The hob slide of a gear hobbing machine and its head weigh about 480 kg and hang on a feed screw. A weight in the hollow column has to relieve that screw.
- Relief: at least 125 kg.
- Two wire ropes, 64 mm apart, come down to it. Each ends in an M12 stud with 24 mm of thread and a 10 mm hexagon, 18 mm high, above it.
- Two fixed upright rods of 16 mm, 150 mm apart and in line with the ropes, keep it from swinging.
- Datum: its top at mid-setting. From there it travels 125 mm up and 260 mm down.
- The column's floor is 820 mm below the datum, and the rope rollers begin 166 mm above it.
- Across the line of the ropes, a cable tube passes 101 mm from the centre. Along that line the walls are 148 mm away on each side.
- Yearly need: 60.

Only mass is wanted here, so a plain block of cast iron does. The tube allows 101 mm on its side, so the block is 196 mm across, which passes it by 3 mm. It is 194 mm the other way and 520 long. At the bottom of its travel it still hangs 40 mm above the floor.

That is 19.5 million mm³, or 140 kg, and 690 N in each rope.

A foam pattern in a full mould suits a plain block: no draft, no cores, and only the holes to machine. The two guide holes run through the whole length, so they are gun-drilled. At 16.5 mm they hang loosely on the 16 mm rods and do not bind if the rods are slightly out of line. The rope holes are tapped M12 and go 30 mm deep, beyond the studs' ends. The corners are rounded to 10 mm.

The model, in build123d:

```python
"""Counterweight."""

import math
from functools import cache
from build123d import *

X, Y, Z = Vector(1, 0, 0), Vector(0, 1, 0), Vector(0, 0, 1)


def grid(xs, ys, zs):
    """Places at every combination of the given coordinates."""
    xs, ys, zs = (v if isinstance(v, (tuple, list)) else [v] for v in (xs, ys, zs))
    return [Vector(x, y, z) for x in xs for y in ys for z in zs]


def both(half, middle=0):
    return (middle - half, middle + half)


COLUMN_SEAT = 600
SHEAVES_X = (-442, -134)
SHEAVE_D = 100
ROPE_Y = 32
WEIGHT_TOP = 1440
IRON = "cast iron"
ADD = Mode.ADD
CUT = Mode.SUBTRACT
PIECES, MAKERS, TEETH = {}, {}, {}


def made(name, material, finish, teeth=None, **more):
    """Enters a made piece in the parts list."""
    return listed(name, {"folder": name.lower().replace(" ", "_").replace("-", "_"), "material": material, "finish": finish, **more}, teeth)


def listed(name, entry, teeth=None):
    def enter(maker):
        PIECES[name], MAKERS[name], TEETH[name] = entry, cache(maker), teeth
        return MAKERS[name]
    return enter


def along(at, axis):
    """The place at a point whose z runs along the axis."""
    return Location(Plane(at, x_dir=X if abs(axis.Z) > 0.99 else Z - axis * axis.Z, z_dir=axis))


def outline(corners):
    """A sketch from corners (u, v) or (u, v, radius)."""
    with BuildSketch(mode=Mode.PRIVATE) as sketch:
        points = [c[:2] for c in corners]
        area = sum(a[0] * b[1] - a[1] * b[0] for a, b in zip(points, points[1:] + points[:1]))
        Polygon(*(points if area > 0 else points[::-1]), align=None)
        rounded = [c for c in corners if len(c) > 2 and c[2]]
        for radius in sorted({r for *_, r in rounded}):
            fillet([min(sketch.vertices(), key=lambda p: math.dist((p.X, p.Y), (u, v))) for u, v, r in rounded if r == radius], radius)
    return sketch.sketch


def rectangle(u, v, r=0):
    return [(u[0], v[0], r), (u[1], v[0], r), (u[1], v[1], r), (u[0], v[1], r)]


def across(axis, at):
    """The sketch plane square to an axis: (y, z) for X, (x, z) for Y, (x, y) for Z."""
    return Plane.YZ.offset(at) if axis.X else Plane.XZ.offset(-at) if axis.Y else Plane.XY.offset(at)


def prism(axis, span, corners, mode=ADD):
    extrude(across(axis, span[0]) * outline(corners), span[1] - span[0], dir=axis, mode=mode)


def block(x, y, z, r=0, axis=Z, mode=ADD):
    """A box between limits, with its edges along the axis rounded."""
    x, y, z = (sorted(v) for v in (x, y, z))
    span, u, v = (x, y, z) if axis.X else (y, x, z) if axis.Y else (z, x, y)
    prism(axis, span, rectangle(u, v, r), mode)


def boss(places, axis, d, length, mode=ADD):
    """Cylinders that start at the places and run along the axis."""
    with Locations(*[along(p, axis) for p in (places if isinstance(places, list) else [places])]):
        Cylinder(d / 2, length, align=(Align.CENTER, Align.CENTER, Align.MIN), mode=mode)


def bore(places, axis, d, length):
    boss(places, axis, d, length, CUT)


WEIGHT_AT = Vector(SHEAVES_X[0] - SHEAVE_D / 2, 0, WEIGHT_TOP)
WEIGHT_GUIDES = grid(WEIGHT_AT.X, both(75), COLUMN_SEAT)


@made("Counterweight", IRON, "dark grey paint")
def make_counterweight():
    with BuildPart() as weight:
        block(both(98), both(97), (-520, 0), 10)
        bore(grid(0, both(ROPE_Y), 0), -Z, 12, 30)
        bore([Y * p.Y for p in WEIGHT_GUIDES], -Z, 16.5, 520)
    return weight.part


result = make_counterweight()
```
